The top of a small six-axis positioner carries samples and optics in high vacuum while a beam passes through its middle. Forty are needed a year.

- Three pillars carry it, their level faces at radius 51.6 mm, at 90°, 210° and 330°.
- On each face stands a round-ended tongue, 6.96 × 3.96 mm and 1.5 high, its long way radial. An M1.6 thread runs 4.2 deep from the tongue's top.
- Sample holders use M2 screws on a 15 mm grid, between radius 30 and 61. The rows lie at y = 0, ±15 and so on, the columns at x = ±7.5, ±22.5 and so on.
- Ring holders use M2 at radius 59 (10, 70, 110, 170, 190, 250, 290, 350°) and radius 43 (75, 165, 255, 345°).
- Free aperture: at least 45 mm.
- Load: 5 N, up to 40 mm off the middle. The 2.5 kg unit may be lifted by this part.
- Nothing may stand above the top face.

The outermost grid holes lie at radius 60.5, so a 125 mm disc just encloses them, with about 1 mm of metal outside each. The aperture is 50 mm. I turn the ring from 6061 aluminium, which is light and easy to tap, then drill and mill it.

The pillar joints set the 7 mm thickness. From below, a slot 7 × 4 mm and 1.7 deep takes each tongue with 0.2 mm to spare, so the faces carry the load and not the tongue's end. From above, a counterbore 3 mm deep hides the M1.6 head. That leaves 2.3 mm of metal under the head.

The slots' mouths are chamfered 0.3 mm, so the tongues find their way in. All 56 M2 holes go right through and trap no gas. The three pillar joints would trap some, since the pillar's 9.2 × 7 mm face shuts the slot's 7.6 × 4.6 mm mouth from below and the screw's head shuts the hole from above. So each slot has a vent: a groove in the underside, 0.5 mm wide and deep, from the slot's inner end to 3 mm beyond it toward the aperture. The pillar covers the first 1.1 mm of it, and the other 1.9 mm lie open. Both rims have 0.5 mm chamfers.

The model, in build123d:

```python
"""Platform."""

import math
from build123d import *

CLEARANCE = {1.6: 1.8, 2: 2.4, 3: 3.4, 6: 6.6}
COUNTERBORE = {1.6: 3.3, 2: 4.2, 3: 6, 6: 11}
LEAD_IN = 0.3
STAGE_H = 11
LEG_ANGLES = (90, 210, 330)
TANGENT_X = 89.5
SEAT_Z = 7
CROSS_T = 6
CROSS_Z = SEAT_Z + STAGE_H
WEDGE_Z = CROSS_Z + CROSS_T + STAGE_H
SLOPE = 30
SIN, COS, TAN = (f(math.radians(SLOPE)) for f in (math.sin, math.cos, math.tan))
GUIDE_IN, GUIDE_UP = 7, 10.5  # a leg's sloping guide: inward of and above the middle of its wedge's underside
BALL_X = -15.5
BALL_Z = 10.5
TENON_L = 7
TENON_W = 4
TENON_H = 1.5
HEIGHT, PLATFORM_D, PLATFORM_T, APERTURE, RIM_EDGE = 75, 125, 7, 50, 0.5
PLATFORM_Z = HEIGHT - PLATFORM_T
BALL_R = TANGENT_X - GUIDE_IN + BALL_X * COS - (STAGE_H + BALL_Z) * SIN
BALL_HEIGHT = WEDGE_Z + GUIDE_UP + BALL_X * SIN + (STAGE_H + BALL_Z) * COS
PILLAR_L = (PLATFORM_Z - BALL_HEIGHT) / COS
PILLAR_R = BALL_R - PILLAR_L * SIN
MORTISE_DEPTH, PILLAR_BORE_DEPTH = TENON_H + 0.2, 3
VENT_W, VENT_L = 0.5, 3  # a groove as deep as wide, from a slot's inner end out from under the pillar
GRID, GRID_R = 15, (30, 61)
OUTER_CIRCLE = (59, (10, 70, 110, 170, 190, 250, 290, 350))
INNER_CIRCLE = (43, (75, 165, 255, 345))
HANG = (Align.CENTER, Align.CENTER, Align.MAX)


def polar(radius, angles):
    return [(radius * math.cos(math.radians(a)), radius * math.sin(math.radians(a))) for a in angles]


PLATFORM_THREADS = [(x, y) for y in (j * GRID for j in range(-4, 5)) for x in ((i + 0.5) * GRID for i in range(-4, 4)) if GRID_R[0] < math.hypot(x, y) < GRID_R[1]]
PLATFORM_THREADS += polar(*OUTER_CIRCLE) + polar(*INNER_CIRCLE)
LEGS = [Rot(0, 0, a) for a in LEG_ANGLES]


def spots(place, points, z=0):
    return [place * Pos(x, y, z) for x, y in points]


def bore(d, depth):
    Cylinder(d / 2, depth, align=HANG, mode=Mode.SUBTRACT)


def counterbored(d, depth, through):
    bore(COUNTERBORE[d], depth)
    bore(CLEARANCE[d], through)


def ring(d, height):
    """A plate with the aperture in its middle."""
    with BuildSketch() as plan:
        Circle(d / 2)
        Circle(APERTURE / 2, mode=Mode.SUBTRACT)
    extrude(plan.sketch, amount=height)


with BuildPart() as platform:
    ring(PLATFORM_D, PLATFORM_T)
    chamfer(platform.edges().filter_by(GeomType.CIRCLE), RIM_EDGE)
    pillars = [leg * Pos(PILLAR_R, 0) for leg in LEGS]
    with BuildSketch():
        with Locations(*pillars):
            SlotOverall(TENON_L, TENON_W)
    extrude(amount=MORTISE_DEPTH, mode=Mode.SUBTRACT)
    chamfer([e for e in platform.edges().group_by(Axis.Z)[0] if e.length < TENON_L], LEAD_IN)
    with BuildSketch():  # vents, each begun in the middle of its slot
        with Locations(*[p * Pos(-(TENON_L / 2 + VENT_L) / 2, 0) for p in pillars]):
            SlotOverall(TENON_L / 2 + VENT_L, VENT_W)
    extrude(amount=VENT_W, mode=Mode.SUBTRACT)
    with Locations(*[p * Pos(0, 0, PLATFORM_T) for p in pillars]):
        counterbored(1.6, PILLAR_BORE_DEPTH, PLATFORM_T)
    with Locations(*spots(Pos(), PLATFORM_THREADS, PLATFORM_T)):  # M2 for the payload
        bore(2, PLATFORM_T)

result = platform.part
```
